- Holds the right half of a sweeper's lower rear panel, which carries a rubber contact edge, off the frame.
- Datum: X forward from the rear axle, Y left, Z up from the floor.
- Frame: rear face of a steel tube at x = -320. The tube is 40 mm deep, with an 11 mm hole right through at y = -250, z = 226.
- Screw: M6 x 55 with a washer 22 mm across and 2 mm thick under its head, driven from the tube's front. It goes into a heat-set insert, 12.7 mm long, for an 8.0 mm hole.
- Panel: 4 mm ABS, inner face at about x = -397, turned 7 degrees in plan. At z = 228 it folds forward by 42 degrees over a rounded crease. It is glued, with no screw outside.
- Load: 500 N forward, when something strikes the contact edge here. The edge spans z = 158 to 204.
- Spray and grit.
- 100 a year.

A blow on the rear edge should go straight into the frame. So the part is a straight post in line with the screw: 24 x 24 mm, from the tube's face to the panel, about 77 mm long. At 500 N a foot of that size, less the tube's 11 mm hole, sees 1 MPa in plain compression. But the middle of the contact edge is 45 mm below the post's axis, which adds 22.5 N m. That bends the post at 10 MPa, which PA12 takes easily, and would tip such a foot onto its lower edge, about 11 mm below the screw. There 22,500 / 11 = 2,050 N would press on a strip some 2 mm high, at nearly 50 MPa, and the insert would be pulled with 2,050 - 500 = 1,550 N.

PA12 yields at about that pressure, so a 24 mm foot would dent. That is why the first 12 mm of the post are 40 mm high, centred on the screw; the tube's face is flat over that height. The foot bears about 18 mm below the screw: 1,250 N on a 4 mm strip is 13 MPa, and the pull on the insert falls to 750 N. The lip below the post, 12 mm thick, bends at 13 MPa too.

The insert sits in the post's end, in a hole 8 mm across and 15 mm deep. The screw's tip reaches about 13 mm past the tube, which fills the insert and doesn't touch the bottom.

The panel folds right at this height. A flat pad would hold only below the crease. Mine is 44 mm across and about 5 mm thick, and bends with the panel, with 0.1 mm left for glue. It grips both faces of the fold, which also locates the panel in height.

That double-angled seat is why it is printed in PA12. At 100 a year a mould for it wouldn't pay.

The part in CadQuery (millimetres):

```python
"""Right valance mount."""

import cadquery as cq

WALL = 4
TAIL_R = 2000
VALANCE_LINE = [(412, 60), (418, 228), (366, 290), (300, 290), (300, 60)]  # distance behind the axle, height
VALANCE_BLEND = 20


def valance_body(t):
    """The valance, t under its skin: a profile swung about an upright axis."""
    profile = cq.Wire.makePolygon([cq.Vector(-d, 0, z) for d, z in VALANCE_LINE], close=True)
    crest = cq.Workplane(obj=profile).vertices("<X").vals()
    inner = profile.fillet2D(VALANCE_BLEND, crest).offset2D(-t)
    return (
        cq.Workplane("XZ", origin=(TAIL_R - 430, 0, 0))
        .newObject(inner)
        .toPending()
        .revolve(360, (0, 0, 0), (0, 1, 0))
    )


RAIL_REAR = -320
BOND = 0.1  # glue line; a bead of methacrylate takes up the scatter of the formed panels

STEM = 24
FOOT, FOOT_DEEP = 40, 12  # height and thickness at the tube, for blows on the contact edge 45 mm below the screw
SIZE = 44

# Where the stand-off meets the frame
seat = cq.Workplane("YZ", origin=(RAIL_REAR, -250, 226))


def lining(region):
    """The part of a region that lies in a 5 mm layer bonded inside a panel."""
    return region.intersect(valance_body(WALL + BOND)).cut(valance_body(WALL + 5))


stem = seat.rect(STEM, STEM).extrude(-260).edges("|X").fillet(3)
foot = seat.rect(STEM, FOOT).extrude(-FOOT_DEEP).edges("|X").fillet(3)
pad = lining(seat.workplane(offset=-20).circle(SIZE / 2).extrude(-240))

result = (
    stem.union(foot)
    .intersect(valance_body(WALL + 2))
    .union(pad)
    .copyWorkplane(seat)
    .circle(8 / 2)
    .cutBlind(-15)
)
```
